- Wheel that takes the drive from one pinion of a servo's gear train and passes it to another, on which it is mounted.
- Datum: lower face, on the axis; z up.
- Driven by a hardened pinion: 10 teeth, module 0.4, 20°, shift +0.4, at 9.0 mm centres, z = -0.4 to 2.55 mm. Ratio 3.5.
- Mounted on a steel pinion whose ten teeth (module 0.5, 25°, shift +0.2) continue through it as stubs, 5.0 mm across and 2.4 mm long.
- A 6.6 mm shaft stands 10.75 mm from the axis, opposite the driving pinion, and must not be touched.
- Torque 0.65 N m at full load, reversing, with road shocks.
- Runs in grease; one per servo, 50,000 servos a year.

The ratio fixes 35 teeth, and 0.65 N m on their 7 mm pitch radius is 93 N. Across a 2.4 mm face at module 0.4 that is 97 MPa, or about 290 MPa at the root once tooth form is counted: the tooth is 0.65 mm thick at its foot, and one tooth alone takes the load up to 0.52 mm above it. Brass would have little left for road shocks, so the wheel is 16MnCr5, hobbed, case-hardened 0.15 mm deep and plated.

The mating pinion is shifted out by 0.4, so this wheel is shifted in by the same amount and the centres stay at 9.0 mm. That also brings the tip diameter to 14.5 mm, which passes the neighbouring shaft with 0.2 mm to spare.

The bore is drilled 4.2 mm and then broached to the form of the pinion's stubs, 0.01 mm tight. Torque goes through ten pairs of flanks and doesn't rely on friction. The wheel is a plain disc without a hub, since the stubs bear over its full thickness.

The part in FreeCAD (millimetres):

```python
"""Third wheel."""

import math
import FreeCAD as App
import Part
from FreeCAD import Vector

STAGES = [(0.3, 9, 45), (0.3, 11, 49), (0.4, 10, 35), (0.5, 10, 33)]
TOOTH_FORMS = [(20, 0.4, 0.02), (20, 0.4, 0.02), (20, 0.4, 0.015), (25, 0.2, 0.01)]
TOOTH_PRESS = 0.01
THIRD_FACE = 2.4
THIRD_SEAT = (5.0, 4.2)
EDGE = 0.15  # chamfer of the small turned pieces


def tip_d(module, teeth, shift):
    return module * (teeth + 2 + 2 * shift)


def pinion_teeth(stage):
    (module, teeth, _), (angle, shift, backlash) = STAGES[stage], TOOTH_FORMS[stage]
    return module, teeth, shift, angle, backlash


def wheel_teeth(stage):
    (module, _, teeth), (angle, shift, backlash) = STAGES[stage], TOOTH_FORMS[stage]
    return module, teeth, -shift, angle, backlash


def gear_outline(module, teeth, shift, angle, backlash, seat=None):
    """Involute spur teeth, the first of them on +x."""
    alpha = math.radians(angle)
    tip = tip_d(module, teeth, shift) / 2
    root, base = tip - 2.25 * module, module * teeth / 2 * math.cos(alpha)
    thickness = module * (math.pi / 2 + 2 * shift * math.tan(alpha)) - backlash
    foot = root + 0.25 * module  # the root is rounded below this
    if seat:  # stub teeth, turned down at the tips and drilled out at the roots
        stub_d, drill_d = seat
        tip = (stub_d - TOOTH_PRESS) / 2
        root = foot = drill_d / 2
    start = max(foot, base)
    radii = [start + (tip - start) * (k / 4) ** 1.5 for k in range(5)]

    def point(radius, tooth, side):
        roll = math.acos(min(base / radius, 1))
        half = thickness / (module * teeth) + math.tan(alpha) - alpha - math.tan(roll) + roll
        turn = 2 * math.pi * tooth / teeth + side * half
        return Vector(radius * math.cos(turn), radius * math.sin(turn), 0)

    def flank(tooth, side):
        curve = Part.BSplineCurve()
        curve.interpolate([point(r, tooth, side) for r in radii])
        return curve.toShape()

    edges = []
    for k in range(teeth):
        if foot < base:
            edges.append(Part.LineSegment(point(foot, k, -1), point(base, k, -1)).toShape())
        edges.append(flank(k, -1))
        edges.append(Part.Arc(point(tip, k, -1), point(tip, k, 0), point(tip, k, 1)).toShape())
        edges.append(flank(k, 1))
        if foot < base:
            edges.append(Part.LineSegment(point(base, k, 1), point(foot, k, 1)).toShape())
        edges.append(Part.Arc(point(foot, k, 1), point(root, k + 0.5, 0), point(foot, k + 1, -1)).toShape())
    return Part.Face(Part.Wire(edges))


def toothed_bore(stage, seat):
    """The broached bore of a wheel, which grips the stub teeth of that stage's pinion."""
    *form, backlash = pinion_teeth(stage)
    return gear_outline(*form, backlash + TOOTH_PRESS, seat)


def lead_in(d, z, direction):
    """The lead-in at a mouth of a bore, run on past the wall of the bore."""
    return Part.makeCone(d / 2 + EDGE, d / 2 - EDGE, 2 * EDGE, Vector(0, 0, z), direction)


stage = 2
face = THIRD_FACE
seat = THIRD_SEAT

wheel = gear_outline(*wheel_teeth(stage)).extrude(Vector(0, 0, face))
wheel = wheel.cut(toothed_bore(stage + 1, seat).extrude(Vector(0, 0, face)))
wheel = wheel.cut(lead_in(seat[1], 0, Vector(0, 0, 1)))
wheel = wheel.cut(lead_in(seat[1], face, Vector(0, 0, -1)))

result = wheel
Part.show(result)
```
